The motor's earth arrives on the driver's power board and has to reach the heat sink, one connection in each of 3,000 drivers a year.

Take the board's top face as zero. The board is 1.6 mm thick and has a 7.2 mm hole with a copper ring round it on top. The bare aluminium of the heat sink lies 8 mm below the board's underside, with an M4 thread through its 4 mm wall. An M4 x 16 screw with a serrated washer, 8 mm across and 1.2 mm high when fitted, comes from above.

The joint must stay tight for years, through heating and cooling. Board laminate creeps under pressure, so it may not carry the clamping force. Your part is soldered to the board before the board is mounted.

If laminate may not be clamped, metal has to fill the whole way from washer to heat sink. So this is a flanged tube, turned from free-cutting brass in one chucking and tinned for soldering.

The tube is 9.6 mm long under its head, the board's 1.6 plus the 8 mm gap, so its foot stands on the aluminium while the head rests on the copper. The screw's force goes straight down the brass.

The tube is 7 mm outside, 0.1 mm clear all round in the board, with a 4.5 mm bore for the M4 screw. The head is 9 mm across, to solder to the ring and carry the 8 mm washer. It is 1.2 mm thick; with the washer and the tube that makes 12 mm, so the 16 mm screw fills the wall's 4 mm of thread.

A small chamfer on the foot helps it into the board.

The part in CadQuery (millimetres):

```python
"""Earth bush. Its head is soldered on the power board at z = 0; its foot stands on the heat sink, so that the screw squeezes no laminate."""

import cadquery as cq

CLEARANCE = {3: 3.4, 4: 4.5, 5: 5.5, 6: 6.6}  # ISO 273, medium
BOARD_T = 1.6
SHORT_POST = 8
BUSH_D = 7
BUSH_HEAD = 9
BUSH_HEAD_T = 1.2
BUSH_EDGE = 0.3

r, head, bore, foot = BUSH_D / 2, BUSH_HEAD / 2, CLEARANCE[4] / 2, -BOARD_T - SHORT_POST
bush = (
    cq.Workplane("XZ")
    .polyline([(bore, foot), (r - BUSH_EDGE, foot), (r, foot + BUSH_EDGE), (r, 0), (head, 0), (head, BUSH_HEAD_T), (bore, BUSH_HEAD_T)])
    .close()
    .revolve(360, (0, 0), (0, 1))
)

result = bush
```
